Please design the plate that keeps a belt drive in line. A NEMA 17 motor (265 g, screws on a 31 mm square, 22 mm pilot) moves a slide by an endless belt. The idler turns on an M3 axle 120 mm below the shaft and must shift a little to fit and tension the belt. The middle of the belt runs 11.5 mm out from the motor's face. Allow 90 N for both strands together.

Datum: shaft axis and motor face. The plate stands on edge against a base plate 22.5 mm behind the axis. That has four holes for M3 screws, level with the axis and 52, 87 and 118 below, in a line 3 mm from the motor's face.

A belt clamp travels from 34 to 81 mm below the axis, partly in the plate's own plane, and reaches back to 2.5 mm behind the axis. A light spring hangs from an M3 screw 26.5 below and 3 ahead of the axis. Yearly need: 400.

The four base screws lie 3 mm from the motor's face, so a 6 mm plate has them in the middle of its edge, with room for M3 threads. I laser-cut it from 6 mm aluminium 6061, then drill and tap in a jig.

The shape is a motor face 43.5 mm wide, a waist and a foot. The waist ends 7 mm behind the axis, 4.5 clear of the belt clamp, and runs from 31.5 to 111 mm below, longer than the clamp's travel. That leaves it 15.5 mm wide. Ninety newtons on the axis line bend it in its own plane, and sideways too, as the belt runs 8.5 mm from the middle of its thickness; at a tapped hole this gives about 16 MPa in all, which is little for 6061, and the base plate supports it along its edge as well.

The foot carries an upright slot 7 mm long, which lets the 3 mm axle shift by about 3.5 mm. The pilot hole is 22.2, so the motor centres itself. A through M3 thread takes the spring's screw.

The model, in FreeCAD:

```python
"""Drive plate. Holds motor and belt idler in line; origin in the middle of the NEMA 17 face. The slot tensions the belt"""

import FreeCAD as App
import Part
from FreeCAD import Vector
import math

FORE = Vector(1, 0, 0)
FAR = Vector(0, 1, 0)
PITCH = {2: 0.4, 3: 0.5, 4: 0.7, 5: 0.8, 6: 1, 8: 1.25, 12: 1, 16: 1}
CLEAR = {2: 2.4, 3: 3.4, 4: 4.5, 5: 5.5, 6: 6.4, 8: 8.5}
PLATE = 3
BRACKET_X = 203.5
HEAD_X = BRACKET_X + PLATE
HEAD_Z = (123, 273)
MOTOR_P = 31
MOTOR_PILOT = 22
MOTOR_SCREWS = [(a * MOTOR_P / 2, b * MOTOR_P / 2) for a in (-1, 1) for b in (-1, 1)]
BELT_PITCH = 2
BELT_L = 272
PULLEY_TEETH = 16
BELT_SPAN = (BELT_L - PULLEY_TEETH * BELT_PITCH) / 2
MOTOR_X = 229
MOTOR_Z = 252
DRIVE_T = 6
DRIVE_SCREW_ZS = (134, 165, 200, 252)
HELPER_X = 232
HELPER_ZS = (173, 225.5)
# kind, d, at, way, depth
DRIVE_BORES = [*[("blind tap", 3, Vector(HEAD_X - MOTOR_X, DRIVE_T / 2, z - MOTOR_Z), FORE, 6) for z in DRIVE_SCREW_ZS],
               *[("drill", CLEAR[3], Vector(x, 0, z), FAR, DRIVE_T) for x, z in MOTOR_SCREWS],
               ("tap", 3, Vector(HELPER_X - MOTOR_X, 0, HELPER_ZS[1] - MOTOR_Z), FAR, DRIVE_T)]


def rod(point, way, d, length):
    return Part.makeCylinder(d / 2, length, point, way)


def rounded_outline(*corners):
    """A right-angled polygon of (x, z, corner radius)."""
    points = [Vector(x, 0, z) for x, z, radius in corners]
    edges, starts, ends, arcs = [], [], [], []
    for i, (x, z, radius) in enumerate(corners):
        corner = points[i]
        back = (points[i - 1] - corner).normalize()
        ahead = (points[(i + 1) % len(points)] - corner).normalize()
        start = corner + back * radius
        end = corner + ahead * radius
        middle = corner + (back + ahead) * (radius * (1 - math.sqrt(0.5)))
        starts.append(start)
        ends.append(end)
        arcs.append(Part.Arc(start, middle, end).toShape() if radius else None)
    for i, arc in enumerate(arcs):
        if arc:
            edges.append(arc)
        edges.append(Part.LineSegment(ends[i], starts[(i + 1) % len(starts)]).toShape())
    return Part.Face(Part.Wire(edges))


def upright_slot(x, z, length, d):
    """A slot along z, of the given overall length."""
    r, h = d / 2, (length - d) / 2
    low_right, top_right = Vector(x + r, 0, z - h), Vector(x + r, 0, z + h)
    low_left, top_left = Vector(x - r, 0, z - h), Vector(x - r, 0, z + h)
    return Part.Face(Part.Wire([
        Part.LineSegment(low_right, top_right).toShape(),
        Part.Arc(top_right, Vector(x, 0, z + h + r), top_left).toShape(),
        Part.LineSegment(top_left, low_left).toShape(),
        Part.Arc(low_left, Vector(x, 0, z - h - r), low_right).toShape(),
    ]))


def machine(shape, bores):
    for kind, d, point, way, depth in bores:
        shape = shape.cut(rod(point, way, d, depth))
        if kind == "blind tap":
            shape = shape.cut(rod(point, way, d - PITCH[d], depth + 3 * PITCH[d]))
    return shape


rear, (low, top) = HEAD_X - MOTOR_X, [z - MOTOR_Z for z in HEAD_Z]
waist, tail, toe = -7, HELPER_ZS[1] - MOTOR_Z - 5, 6.5
outline = rounded_outline((rear, low, 0), (toe, low, 3), (toe, low + 18, 3), (waist, low + 18, 4.5), (waist, tail, 4.5),
                          (toe, tail, 3), (toe, -top, 4.5), (top, -top, 4), (top, top, 4), (rear, top, 0))
plate = outline.extrude(Vector(0, DRIVE_T, 0))
plate = plate.cut(rod(Vector(0, 0, 0), FAR, MOTOR_PILOT + 0.2, DRIVE_T))
# the axle lies along its front flank
slot = upright_slot((CLEAR[3] - CLEAR[4]) / 2, -BELT_SPAN, 7, CLEAR[4])
plate = plate.cut(slot.extrude(Vector(0, DRIVE_T, 0)))
plate = machine(plate, DRIVE_BORES)

result = plate.removeSplitter()
Part.show(result)
```
